Belly tray of an indoor robot: it closes the base from below and carries sensors and contacts. In mm: floor z = 0, middle x = 0, front is -y.

- Hangs from a steel plate, underside z = 88, by M4 screws at (±92, -113), (±126, 92).
- Inside a skirt of about 392 x 375; its top reaches behind the skirt's edge, which is at z = 96 at the sides and falls to about 86 at nose and tail.
- Wheels pass through: 100 x 20 at (±131, -70); 50 x 29 at (±158, 160), fitted from below.
- A steel tail bridge carries the small wheels: under the plate, 286 wide, y = 125 to 150. Its 8 mm legs, x = ±135 to ±143, sweep back and pass through the small wheels' openings at y = 144 to 170, down to z = 16.
- Battery, 184 x 63 with its holder, leaves downward at (0, 62), with 30 mm for fingers ahead of it; a cover closes the opening.
- Ball castors, 24 across, 21.5 high, M6 stem, at (±30, -146), 11 off the ground, 45 N each.
- Floor sensors with 10 x 6 eyes: (±88, -130), (±158, -70), (0, 172).
- Two rangers at (±66, -143, 70) look out, 30 degrees outward and 21 down.
- Rear: charging contacts at z = 36 and 52, a 12 mm socket, a 12 mm sensor and two 8 mm receivers.
- 2,000 a year.

Most of these features point up or down, so I mould the tray in ABS with a vertical draw: 2.5 mm walls, 1.5 degrees of draft, and its floor 18 mm off the ground.

Four hollow posts reach up to the plate. Their screws go in from below, through 9.6 mm wells. The castors sit in sockets with seats at z = 32.5, which leaves the balls 11 mm up. The socket walls brace the seats.

Wheel openings of 27 x 86 mm leave 3.5 mm at each side of a tyre. At the tail, round openings 62 mm across at their top let the small wheels in from below. The battery opening is 190 x 100 mm, with a boss for a threaded insert at each end.

The rear is cut flat at y = 183 and leans by 1 degree, so that contacts and sockets seat squarely. Its holes and the rangers' 14 mm ports lie across the draw, so they are drilled afterwards.

The part in build123d (millimetres):

```python
"""Tub."""

import math
from build123d import *

INSERT_D = 4
INSERT_L = 4
INSERT_BOSS_D = 8
TUB_X, TUB_FRONT, TUB_REAR = 188, 164, 190
TUB_FLOOR, TUB_TOP, TUB_WALL, TUB_DRAFT, TUB_R = 18, 99, 2.5, 1.5, 8
TUB_POSTS, POST_BORE = [(92, -113), (-92, -113), (126, 92), (-126, 92)], 9.6
TUB_RIB_Y, TUB_RIB_L, TUB_WHEEL_HOLE = (-20, 106), 200, (27, 86)
ARCH_X, ARCH_D, ARCH_TOP, ARCH_DRAFT = 160, 62, 55, 4  # round the tail wheels
DRAIN_Y, DRAIN_D = -32, 6  # drilled where the sprue stood
BALL_AT, BALL_LIFT, BALL_PLAY = (30, -146), 11, 0.6  # two ball castors under the nose clear a 10 mm sill; pushed from behind, the robot comes down on them and rolls away
HATCH_OPENING = (190, 100)
HATCH_Y = 46
HATCH_SCREW_X = 101
DROP_SENSORS = [(88, -130, 0), (-88, -130, 180), (158, -70, 90), (-158, -70, 90), (0, 172, 0)]  # (x, y, turn): ahead of the wheels, outside them and at the tail
DROP_EYE, DROP_SCREW_X = (10, 6, 9), -12
RANGER_AT, RANGER_TURN, RANGER_DIP, RANGER_PORT_D = (66, -143, 70), 30, 21, 14  # each meets the floor 231 ahead of its wheel and 26 outside it
PANEL_Y, PANEL_DRAFT = 183, 1  # flat rear panel of the tub
CONTACT_UP = (18, 34)
CONTACT_STUD_X = 30
PORT_UP, SOCKET_X, BEACON_X, SOCKET_D, RANGE_D, BEACON_D = 54, 22, 46, 12, 12, 8  # on the rear panel
CHASSIS_Z = 88
M4_HOLE = 4.5
TRACK = 262
AXLE_Y = -70
TAIL_Y = 160
UP, DOWN = (Align.CENTER, Align.CENTER, Align.MIN), (Align.CENTER, Align.CENTER, Align.MAX)
X = Vector(1, 0, 0)
Z = Vector(0, 0, 1)
SIDES = (1, -1)


def facing(at, way):
    return Plane(at, z_dir=way).location


def taper(places, d, length, draft=1.0, mode=Mode.ADD):
    """A round boss or hole at each place, which widens along its length by the draft."""
    with Locations(*places):
        Cone(d / 2, d / 2 + length * math.tan(math.radians(draft)), length, align=UP, mode=mode)


def bore(places, d, length, align=UP):
    with Locations(*places):
        Cylinder(d / 2, length, align=align, mode=Mode.SUBTRACT)


REAR_PANEL = Plane((0, PANEL_Y, TUB_FLOOR), x_dir=-X, z_dir=(0, 1, -math.tan(math.radians(PANEL_DRAFT)))).location
CONTACT_STUDS = [(hand * CONTACT_STUD_X, up) for up in CONTACT_UP for hand in SIDES]
PANEL_HOLES = [(x, up, 3.2) for x, up in CONTACT_STUDS] + [(x, PORT_UP, d + 0.2) for x, d in ((SOCKET_X, SOCKET_D), (0, RANGE_D), (BEACON_X, BEACON_D), (-BEACON_X, BEACON_D))]
HATCH_SCREWS = [(hand * HATCH_SCREW_X, HATCH_Y) for hand in SIDES]
RANGER_FEET = [Pos(hand * RANGER_AT[0], RANGER_AT[1], CHASSIS_Z) * Rot(0, 0, hand * RANGER_TURN) for hand in SIDES]
RANGER_FACE = Pos(Z=RANGER_AT[2] - CHASSIS_Z) * Rot(90 + RANGER_DIP, 0, 0)
RANGERS = [foot * RANGER_FACE for foot in RANGER_FEET]


def drop_places():
    return [Pos(x, y, TUB_FLOOR) * Rot(0, 0, turn) for x, y, turn in DROP_SENSORS]


def tail_arches(grow=0.0):
    """The room for each tail wheel, through the tub's floor and the foot of its wall."""
    with BuildPart() as arches:
        taper([facing((hand * ARCH_X, TAIL_Y, ARCH_TOP + grow), -Z) for hand in SIDES], ARCH_D + 2 * grow, ARCH_TOP, ARCH_DRAFT)
    return arches.part


def ball_seats(rise=0.0):
    return [Pos(hand * BALL_AT[0], BALL_AT[1], BALL_LIFT + BALL_H + rise) for hand in SIDES]


def tub_body(inset, top):
    """The tub's outside or, with an inset, the room in it."""
    draft, r = math.tan(math.radians(TUB_DRAFT)), TUB_R - inset
    sections = []
    for z in (TUB_FLOOR + inset, top):
        less = inset + (TUB_TOP - z) * draft
        x, front, rear = TUB_X - less, less - TUB_FRONT, TUB_REAR - less
        nose = [Edge.make_bezier((hand * x, 0, z), (hand * x, front, z), (0, front, z), weights=[1, 1.1, 1]) for hand in SIDES]
        tail = [Edge.make_bezier((hand * x, 0, z), *[(hand * x, rear, z)] * 2, (0, rear, z)) for hand in SIDES]  # fuller corners take the tail bridge
        sections.append(Wire(nose + tail))
    with BuildPart() as body:
        add(Solid.make_loft(sections, ruled=True))
        fillet(body.edges().group_by(Axis.Z)[0], r)
        split(bisect_by=Plane(REAR_PANEL).offset(-inset), keep=Keep.BOTTOM)
    return body.part


def tub_moulding():
    inside, seat = TUB_FLOOR + TUB_WALL, TUB_FLOOR + DROP_EYE[2]
    with BuildPart() as room:
        add(tub_body(TUB_WALL, TUB_TOP + 1))
        taper([place * FLIP for place in ball_seats(TUB_WALL)], BALL_CUP + BALL_PLAY + 2 * TUB_WALL, BALL_H, TUB_DRAFT, Mode.SUBTRACT)  # sockets for the ball castors
    with BuildPart() as tub:
        add(tub_body(0, TUB_TOP))
        add(room.part, mode=Mode.SUBTRACT)
        taper([place * FLIP for place in ball_seats()], BALL_CUP + BALL_PLAY, BALL_H, TUB_DRAFT, Mode.SUBTRACT)
        bore(ball_seats(), BALL_STEM + BALL_PLAY, TUB_WALL)
        taper([facing((x, y, CHASSIS_Z), -Z) for x, y in TUB_POSTS], POST_BORE + 2 * TUB_WALL, CHASSIS_Z - inside, TUB_DRAFT)
        with BuildSketch(Plane.XY.offset(inside)):
            with Locations(*((0, y) for y in TUB_RIB_Y)):
                Rectangle(TUB_RIB_L, 1.5)
        extrude(amount=8, taper=1)
        taper([place * facing((DROP_SCREW_X, 0, seat - TUB_FLOOR), -Z) for place in drop_places()], 4.8, seat - inside)
        bore([place * Pos(DROP_SCREW_X, 0, TUB_WALL) for place in drop_places()], 1.8, 10)
        taper([facing((x, y, TUB_FLOOR + INSERT_L + 4), -Z) for x, y in HATCH_SCREWS], INSERT_BOSS_D, INSERT_L + 4 - TUB_WALL)
        bore([Pos(x, y, TUB_FLOOR) for x, y in HATCH_SCREWS], INSERT_D, INSERT_L + 2)
        taper([facing((x, y, CHASSIS_Z - TUB_WALL), -Z) for x, y in TUB_POSTS], POST_BORE, CHASSIS_Z, TUB_DRAFT, Mode.SUBTRACT)
        bore([Pos(x, y, CHASSIS_Z) for x, y in TUB_POSTS], M4_HOLE, 5, DOWN)
        with BuildSketch(Plane.XY.offset(TUB_FLOOR)):  # openings for wheels, battery and drop sensors
            with Locations(*((hand * TRACK / 2, AXLE_Y) for hand in SIDES)):
                RectangleRounded(*TUB_WHEEL_HOLE, 8)
            with Locations((0, HATCH_Y)):
                RectangleRounded(*HATCH_OPENING, 5)
            with Locations(*(Location((x, y), turn) for x, y, turn in DROP_SENSORS)):
                Rectangle(DROP_EYE[0] + 0.4, DROP_EYE[1] + 0.4)
        extrude(amount=TUB_WALL + 1, mode=Mode.SUBTRACT)
        add(tail_arches(), mode=Mode.SUBTRACT)
    return tub.part


BALL_CUP = 24
BALL_H = 21.5
BALL_STEM = 6
FLIP = Rot(180, 0, 0)

with BuildPart() as tub:
    add(tub_moulding())
    for x, up, d in PANEL_HOLES:
        bore([REAR_PANEL * Pos(x, up, 1)], d, TUB_WALL + 2, DOWN)
    bore(RANGERS, RANGER_PORT_D, 30)
    bore([Pos(0, DRAIN_Y, TUB_FLOOR)], DRAIN_D, TUB_WALL)

result = tub.part
```
